Needed: 200 a year of the body of a watertight can for a pool robot's pump motor, which hangs upright through the robot's deck.

Heights are from the motor's flange face, up positive.
- Motor: 63 mm across, flange 78 mm, ending at -124. Below it a gland nut needs room down to -135.5, where a 1.5 mm disc of 316, 85 mm across, closes the can.
- A 316 flange plate with an 85.3 mm hole sits at -113 to -111.5 and must be joined watertight. It rests on the deck, whose hole is 86.5 mm. The can goes in from above.
- A heat ring of 81.6 mm is bedded inside the bottom 24 mm and passes on 35 W.
- The head on top has an 81.6 mm spigot with a 3 mm O-ring in a 77.3 mm groove, from 3 to 7. From 12 to its collar at 21 it is 84.3 mm, with radial M4 threads at 16, at 60, 180 and 300 degrees.
- Chlorinated water, 0.5 bar.

Disc and flange are 316 and must be tight for good, so the can is 316 too and both are TIG welded on. It is bored and turned from 90 x 5 mm tube, because the O-ring needs a truer seat than tube has as bought.

The bore is 82 mm right through, which passes the motor's flange and leaves 0.2 mm round the heat ring for its bedding. The outside is 85 mm up to 6, so it slips through the deck and the flange. The 1.5 mm wall sees 0.05 x 42.5 / 1.5 = 1.4 MPa. Over the 24 mm foot, 35 W crosses it for about half a kelvin.

Toward the top the can grows to 89 mm outside, and above the O-ring's seat the bore opens to 84.6 mm. The O-ring, 83.3 mm across in its groove, passes the three 4.5 mm screw holes there untouched. A 2.2 mm wall is left round them. The seat is more than 110 mm from the nearest weld, so the heat of welding hardly moves it.

The part in FreeCAD (millimetres):

```python
"""Pump can."""

import math
import FreeCAD as App
import Part
from FreeCAD import Vector

SHEET = 1.5
CLEAR = {3: 3.4, 4: 4.5, 5: 5.5, 6: 6.6}
CASE_D, CASE_SEAT, CASE_SEAT_Z, CASE_RELIEF, CASE_RELIEF_Z = 89, 82, 8, 84.6, 11.6  # the O-ring passes the screw holes untouched, in the wide mouth
HEAD_SPIGOT = 21
LOCK_Z = 16
LOCK_ANGLES = (60, 180, 300)
CAN_D, CAN_Z, CAN_MOUTH_Z, PUMP_HEAD_Z = 85, 113, 9, 250  # 113 (the disc's underside) and 250 (the motor's flange face) are heights above the pool's floor; the can is drawn from the flange face


def polar(r, angle):
    return r * math.cos(math.radians(angle)), r * math.sin(math.radians(angle))


def turned(points):
    """Revolves an (r, z) outline about Z."""
    corners = [Vector(r, 0, z) for r, z in points]
    face = Part.Face(Part.makePolygon(corners + corners[:1]))
    return face.revolve(Vector(0, 0, 0), Vector(0, 0, 1), 360)


def bore(d, depth, at=(0, 0, 0), along=(0, 0, 1)):
    """A hole that starts at a point and runs along a direction."""
    return Part.makeCylinder(d / 2, depth, Vector(*at), Vector(*along))


CAN_START = CAN_Z + SHEET - PUMP_HEAD_Z
CASE_MOUTH = [(CASE_RELIEF / 2 + 0.5, HEAD_SPIGOT), (CASE_RELIEF / 2, HEAD_SPIGOT - 0.5), (CASE_RELIEF / 2, CASE_RELIEF_Z), (CASE_SEAT / 2, CASE_SEAT_Z)]


def lock_holes():
    return [
        bore(CLEAR[4], 10, (*polar(CASE_SEAT / 2 - 2, angle), LOCK_Z), (*polar(1, angle), 0))
        for angle in LOCK_ANGLES
    ]


def can_outside():
    return [(CAN_D / 2, CAN_START), (CAN_D / 2, CAN_MOUTH_Z - 3), (CASE_D / 2, CAN_MOUTH_Z), (CASE_D / 2, HEAD_SPIGOT)]


part = turned([*can_outside(), *CASE_MOUTH, (CASE_SEAT / 2, CAN_START)])
part = part.cut(lock_holes())

result = part
Part.show(result)
```
